This body carries a carbide insert into 20 mm bores to cut grooves 4.5 mm deep, 30 mm in. Datum: shank axis; x runs back from the nose, −y is the cutting side, z is up.

- Sleeve: 20 h6, up to 140 mm long, 19 mm over flats; screws from ±z or −y.
- Rear: G1/8 hose, free behind the sleeve. Overall limit 220 mm.
- Insert block: 7 (x) × 6.5 × 4.6 mm high. Underside centre at x 3.5, y −3.17, z −2.82, tilted 10° down toward −y.
- Working edge: 3.5 mm wide, centred at x 1.56, y −12.5, z 0. The spare tip, half a turn round, must touch nothing.
- Screw: M3, 3.6 mm into the floor, 0.14 mm behind and inward of the block's centre.

Edge load: 600 N down, 250 N inward. Emulsion: 3 l/min at 10 bar; 20 bar at most. Yearly need: 3,000.

The bore squeezes the neck sideways but leaves height, so I turn it about two centres: 13.95 mm wide, 17.5 mm high. The edge then stands out 5.25 mm. A 2 mm chin at the nose props the tip and fits within the edge's width.

The pocket has a floor and two square walls. A recess 0.3 mm below the floor keeps the spare tip free by about 0.25 mm or more. The head is thinnest under the rear wall, so the grinding wheel's run-out there is a round 1.5 mm cove.

The steel is 42CrMo4, turned and milled, hardened to 42 HRC, then ground on shank and seat. Nickel plating resists the emulsion.

Three full-length flats suit every screw position. At 200 mm long, the bar leaves about 22 mm behind the longest sleeve. A 5 mm bore feeds a 1.5 mm jet at 20° to the axis: 1.77 mm² × 45 m/s × 0.75 = 3.6 l/min at 10 bar.

The part in FreeCAD (millimetres):

```python
"""Bar."""

import FreeCAD as App
import Part
from FreeCAD import Vector
from math import cos, radians, sin, tan

LENGTH = 200
SHANK_D = 20  # cylindrical shank after ISO 5609, h6
OVER_FLATS = 19
END_CHAMFER = 1  # leads round and flats into the sleeve
NECK_L, SHOULDER_R = 35, 0.5
NEAR_OFFSET, NEAR_D, NEAR_SHOULDER = 1.5, 17.5, 45  # cutting side of the neck: clears the bore at full depth
FAR_OFFSET, FAR_D, FAR_SHOULDER = -2.8, 19, 60  # back of the neck: leaves 0.8 in the smallest bore on the way in
CHIN_D = 21  # left standing at the nose, to prop the working tip
CHIN_W = 2  # narrower than the edge, so that it follows it into the groove
EDGE_OUT = 12.5  # from the axis to the cutting edge, which lies at centre height
SEAT_TILT = 10  # seat and deck fall toward the edge, so that the insert's heel clears the bore
RAMP_FOOT = 9.2  # from the insert's centre to where the ramp's plane meets the deck
RAMP_SKEW, RAMP_ANGLE, RAMP_R, RAMP_H = 30, 40, 10, 8
DECK_EDGE_R = 0.3  # broken edge along both sides of deck and ramp
RECESS_W, RECESS_L, RECESS_R = 5.1, 7.2, 1.1  # room round the spare tip
RECESS_AT = (1.8, 5.4)
RECESS_RELIEF = 0.3  # below the ground seat, so that the spare tip touches nothing
RUN_OUT_W = 1  # groove along the foot of the short wall, for the wheel that grinds the seat
COVE_D = 1.5  # the wheel's run-out under the rear wall: round, as the head is stressed most there
PORT_D = 9.73
PORT_THREAD = 12
PORT_DRILL, PORT_DEPTH = 8.8, 15
CENTRE_D, CENTRE_ANGLE = 10, 60  # mouth after ISO 1179-1, inside the fitting's seal; also the centre hole
DRILL_POINT = 118
BORE_D, BORE_END = 5, 26
JET_D, JET_X, JET_ANGLE = 1.5, 13.7, 20
JET_RISE, JET_DEPTH = 3, 16.5
INSERT_L, INSERT_T = 17.4, 4.6
BLOCK_W, BLOCK_L = 7, 6.5
EDGE_H = 4.4
SCREW_D = 3
SCREW_L = 8
SCREW_OFFSET = 0.2  # toward the corner of the two walls: takes up the thread's play and draws the insert home
THREAD_MOUTH_D = 3.4

X, Y, Z = Vector(1, 0, 0), Vector(0, 1, 0), Vector(0, 0, 1)
SCREW_AT = App.Rotation(Z, 45).multVec(Vector(SCREW_OFFSET, 0, 0))
SEAT = (App.Placement(Vector(BLOCK_W / 2, -EDGE_OUT, 0), App.Rotation(X, SEAT_TILT))
        * App.Placement(Vector(0, INSERT_L / 2, -EDGE_H), App.Rotation()))
RAMP = (SEAT * App.Placement(Vector(0, 0, 0), App.Rotation(Z, -RAMP_SKEW))
        * App.Placement(Vector(RAMP_FOOT, 0, INSERT_T), App.Rotation()))
JET_MOUTH = (App.Placement(Vector(0, 0, 0), App.Rotation(X, -JET_RISE))
             * App.Placement(Vector(JET_X, NEAR_OFFSET - NEAR_D / 2, 0), App.Rotation(Z, JET_ANGLE)))


def sloped_profile(start, foot, height, angle, radius):
    """Face in XY from x = start to a slope that rises from a rounded foot."""
    x, y = foot
    a = radians(angle)
    t = radius * tan(a / 2)
    arc_start = Vector(x - t, y, 0)
    arc_mid = Vector(x - t + radius * sin(a / 2), y + radius * (1 - cos(a / 2)), 0)
    arc_end = Vector(x + t * cos(a), y + t * sin(a), 0)
    sides = Part.makePolygon([
        arc_end, Vector(x + height / tan(a), y + height, 0),
        Vector(start, y + height, 0), Vector(start, y, 0), arc_start,
    ])
    return Part.Face(Part.Wire([Part.Arc(arc_start, arc_mid, arc_end).toShape()] + sides.Edges))


# Shank with its clamping flats, and the blank of the head
shank = Part.makeCylinder(SHANK_D / 2, LENGTH - NECK_L, Vector(NECK_L, 0, 0), X)
shank = shank.makeChamfer(END_CHAMFER, [e for e in shank.Edges if e.CenterOfMass.x > LENGTH - 0.01])
flats = Part.makeBox(2 * LENGTH, OVER_FLATS / 2 + SHANK_D, OVER_FLATS, Vector(0, -OVER_FLATS / 2, -OVER_FLATS / 2))
head = Part.makeCylinder(CHIN_D / 2, NECK_L, Vector(0, NEAR_OFFSET, 0), X)
bar = shank.common(flats).fuse(head).removeSplitter()

# Neck and shoulder: two eccentric cuts that meet in a ridge above and below
# (each turned so that its seam falls outside the neck)
for offset, d, angle, start, turn in (
    (NEAR_OFFSET, NEAR_D, NEAR_SHOULDER, CHIN_W, 0),
    (FAR_OFFSET, FAR_D, FAR_SHOULDER, 0, 180),
):
    waste = sloped_profile(start, (NECK_L, d / 2), d / 2, angle, SHOULDER_R).revolve(Vector(0, 0, 0), X, 360)
    place = App.Placement(Vector(0, offset, 0), App.Rotation(X, turn))
    bar = bar.cut(waste.transformed(place.toMatrix()))

# Deck and chip ramp
chip_room = sloped_profile(-SHANK_D, (0, 0), RAMP_H, RAMP_ANGLE, RAMP_R)
chip_room = chip_room.translated(Vector(0, 0, -SHANK_D)).extrude(Vector(0, 0, 2 * SHANK_D))
upright = App.Placement(Vector(0, 0, 0), App.Rotation(X, 90))
bar = bar.cut(chip_room.transformed((RAMP * upright).toMatrix())).removeSplitter()
# The neck's ridges and the lines across the deck have their centres within 2 of the middle
deck_edges = [
    e for e in bar.Edges
    if BLOCK_W / 2 < e.CenterOfMass.x < NECK_L - 1 and abs(e.CenterOfMass.y) > 2
]
bar = bar.makeFillet(DECK_EDGE_R, deck_edges)

# Pocket: a floor and two walls for the block, a recess for the spare tip, the wheel's run-outs
pocket = Part.makeBox(INSERT_L, INSERT_L, 2 * INSERT_T, Vector(BLOCK_W / 2 - INSERT_L, BLOCK_L / 2 - INSERT_L, 0))
bar = bar.cut(pocket.transformed(SEAT.toMatrix()))
recess = Part.makeBox(
    RECESS_W, RECESS_L, 2 * INSERT_T,
    Vector(RECESS_AT[0] - RECESS_W / 2, RECESS_AT[1] - RECESS_L / 2, -RECESS_RELIEF),
)
recess = recess.makeFillet(RECESS_R, [e for e in recess.Edges if e.BoundBox.ZLength > INSERT_T])
run_out = Part.makeBox(
    INSERT_L, RUN_OUT_W, 2 * INSERT_T,
    Vector(BLOCK_W / 2 - INSERT_L, BLOCK_L / 2 - RUN_OUT_W, -RECESS_RELIEF),
)
recess = recess.fuse(run_out).removeSplitter()
bar = bar.cut(recess.transformed(SEAT.toMatrix())).removeSplitter()
cove = Part.makeCylinder(
    COVE_D / 2, INSERT_L / 2,
    Vector((BLOCK_W - RUN_OUT_W) / 2, BLOCK_L / 2 - INSERT_L / 2, COVE_D / 2 - RECESS_RELIEF), Y,
)
bar = bar.cut(cove.transformed(SEAT.toMatrix()))
screw = Part.makeCylinder(SCREW_D / 2, SCREW_L, SCREW_AT, -Z)  # M3, tapped through
screw = screw.fuse(Part.makeCone(THREAD_MOUTH_D / 2, 0, THREAD_MOUTH_D / 2, SCREW_AT, -Z)).removeSplitter()
bar = bar.cut(screw.transformed(SEAT.toMatrix()))

# Coolant port, bore and jet, as (depth from the rear end, radius)
point, centre = tan(radians(DRILL_POINT / 2)), tan(radians(CENTRE_ANGLE / 2))
passage = [
    (0, 0), (0, CENTRE_D / 2), ((CENTRE_D - PORT_D) / 2 / centre, PORT_D / 2),
    (PORT_THREAD, PORT_D / 2), (PORT_THREAD, PORT_DRILL / 2), (PORT_DEPTH, PORT_DRILL / 2),
    (PORT_DEPTH + (PORT_DRILL - BORE_D) / 2 / point, BORE_D / 2),
    (LENGTH - BORE_END, BORE_D / 2), (LENGTH - BORE_END + BORE_D / 2 / point, 0),
]
outline = [Vector(LENGTH - depth, r, 0) for depth, r in passage]
bar = bar.cut(Part.Face(Part.makePolygon(outline + outline[:1])).revolve(Vector(0, 0, 0), X, 360))
jet = Part.makeCylinder(JET_D / 2, 2 * JET_DEPTH, Vector(-JET_DEPTH, 0, 0), X)
bar = bar.cut(jet.transformed(JET_MOUTH.toMatrix())).removeSplitter()

result = bar
Part.show(result)
```
